A satellite antenna on top of a survey drone needs a conducting surface under it, reaching at least 8 mm past its edges. This piece is that surface. It lies on a flat plastic seat under a plastic cap.

With the cable's hole as datum, x aft:
- The antenna is 25 x 25 mm, taped down with its middle at x = -8.
- Its cable drops through a 6 mm hole in the seat at (0, 0).
- The cap's four 2.2 mm screws come up through the seat at (-28, ±9) and (14, ±16), and pull the cap's posts down on to this piece.
- The cap's inside is about 96 mm long and 55 mm wide, from x = -36.5 aft and centred on y = 0, with rounded corners in front.
- A compass is carried in the same aircraft, so nothing magnetic.
- Needed: 250 a year, as light as possible.

It has to conduct, lie flat and stay non-magnetic, and it carries almost nothing. Aluminium sheet, 5052-H32 at 0.5 mm, does that. Laser cutting needs no tool and makes the holes in the same pass.

The outline is 55 x 49 mm. It passes the antenna's edges by 12 mm at the sides, 13.5 mm in front and 16.5 mm behind, and by 9.7 mm at the front corners, so the 8 mm margin holds. The corners are cut back and rounded to 5 mm, which follows the cap's rounded inside.

The four screw holes are 2.5 mm. Because the cap's posts clamp the sheet at these points, it needs no fastener of its own. The 6 mm cable hole falls under the antenna.

The part in CadQuery (millimetres):

```python
"""Ground plane."""

import cadquery as cq

CAP_CABLE_D = 6
CAP_SCREWS = [(-28, -9), (-28, 9), (14, -16), (14, 16)]
GROUND_T = 0.5


def both_sides(half):
    """An outline from its half on +y."""
    return [*half, *((x, -y) for x, y in half[::-1])]


plane = (
    cq.Workplane("XY")
    .polyline(both_sides([(-34, 13), (-22, 24.5), (12, 24.5), (21, 19)]))
    .close()
    .extrude(GROUND_T)
    .edges("|Z")
    .fillet(5)
    .faces(">Z")
    .workplane(origin=(0, 0, 0))
    .pushPoints(CAP_SCREWS)
    .hole(2.5)
    .pushPoints([(0, 0)])
    .hole(CAP_CABLE_D)
)

result = plane
```
